- Two of these go into every servo motor, 20,000 a year in all.
- Job: keeps one row of eight bonded magnets on the rotor, should the bond fail.
- Datum: the rotor's axis and the front end of the row.
- Magnets: 16 g each, crowns on a 55.4 mm circle, in a row 44 mm long. The next row begins straight behind it.
- Stator: bore 57 mm; the rotor must run free in it.
- Motion: 3,000 rpm, both ways.
- The magnets' field must pass through to the stator.

The magnets and the stator leave 0.8 mm between them, and the sleeve must share that with the running gap. A wall of 0.3 mm leaves 0.5 mm free.

It is strong enough. At 3,000 rpm the eight magnets pull outward with 0.128 kg x 0.026 m x 314² = 328 N in all. Spread round the ring, that is 52 N of tension on 0.3 x 43 mm, or 4 MPa. But the magnets touch the ring only along their crowns, and each bends it there with its 41 N. The moment is 41 N x 27.85 mm / 2 x (1/0.3927 - cot 22.5°) = 75 N mm; on a section modulus of 43 x 0.3² / 6 = 0.645 mm³ that is 117 MPa. The sum, 121 MPa, stays below the 205 MPa or so at which annealed 304 yields.

Stainless 304 is practically non-magnetic, so it doesn't short the field from pole to pole as plain steel would. The part is a plain ring, sawn from drawn tube with a bore of 55.4 mm. At 43 mm it is 1 mm shorter than the row, which keeps two sleeves from meeting end to end.

The part in CadQuery (millimetres):

```python
"""Rotor sleeve. z = 0 is its own front end, which sits 0.5 mm behind the front end of the row."""

import cadquery as cq

SHEET_T = 0.5
SHEETS = 176
STACK_L = SHEETS * SHEET_T
ROW_L = STACK_L / 2
CORE_R = 24.2
TILE_T = 3.5
SLEEVE_T = 0.3

result = (
    cq.Workplane("XY")
    .circle(CORE_R + TILE_T + SLEEVE_T)
    .circle(CORE_R + TILE_T)
    .extrude(ROW_L - 1)
)
```
